In an aircraft's belly, a crank raises and lowers a camera along a rail, and this base carries both. It is fixed to the front of a plywood frame by four M4 screws, 31 mm either side of the middle, in two rows 98 mm apart. The datum is the middle of the lower row. The steel rail, 9 x 6.5 mm, stands 17 mm to the left; its M4 screws come from behind, at 9.5, 49.5 and 89.5 mm up. The crank's housing comes from behind too: a 15 mm pilot sits 4 mm right and 41 up, with M3 screws 15 mm above and below it. A landing puts 25 N m of forward tilt on the rail and 400 N on the crank. For repair, the base must leave through a hatch 77 mm wide. Sixty a year.

Rail and crank have to keep their places to each other and come out together, so one flat plate holds both. It is laser-cut from 3.42 mm 5052-H32 sheet, with the screw holes drilled in a jig.

The outline is two bars, 74 mm long and 13 high, joined by a stem 41 mm wide. The bars carry the four frame screws and still pass the 77 mm hatch; the stem covers rail and housing and nothing else.

The weakest section is at the pilot's hole, 15.2 mm wide, where 25.8 mm of plate remain. The tilt bends it there by 25 x 41 / 98 = 10 N m, too much for the plate alone. The steel rail, screwed to it at three points, is about seven times as stiff and takes most of it.

Inner and outer corners are rounded by 5 mm.

CAD program (CadQuery, mm):

```python
"""Lift base, seen from behind: x to the right, y up, z from the rail's face back to the frame. The datum, the middle of the lower screw row, lies at y = 71."""

import cadquery as cq

BASE_THICK = 3.42
PUSH = 0.2
CRANK_AT = (4, 112)
HOUSING_PILOT, HOUSING_SCREWS = (15, 5), (-15, 15)
RAIL_X = -17
RAIL_SCREWS = (80.5, 120.5, 160.5)
BASE_SCREWS, BASE_BAR, BASE_STEM = [(x, z) for x in (31, -31) for z in (169, 71)], (74, 13), (-24, 17)

wide, high = BASE_BAR
foot, top = min(z for _, z in BASE_SCREWS), max(z for _, z in BASE_SCREWS)
stem = (
    cq.Workplane("XY", origin=(BASE_STEM[0], foot, 0))
    .rect(BASE_STEM[1] - BASE_STEM[0], top - foot, centered=False)
    .extrude(BASE_THICK)
)
base = (
    cq.Workplane("XY")
    .pushPoints([(0, foot), (0, top)])
    .rect(wide, high)
    .extrude(BASE_THICK)
    .union(stem)
    .edges("|Z")
    .fillet(5)
    .faces(">Z")
    .workplane(origin=(0, 0, 0))
    .pushPoints(BASE_SCREWS + [(RAIL_X, z) for z in RAIL_SCREWS])
    .hole(2 * 2.25)
    .pushPoints([CRANK_AT])
    .hole(HOUSING_PILOT[0] + PUSH)
    .pushPoints([(CRANK_AT[0], CRANK_AT[1] + z) for z in HOUSING_SCREWS])
    .hole(2 * 1.7)
)

result = base
```
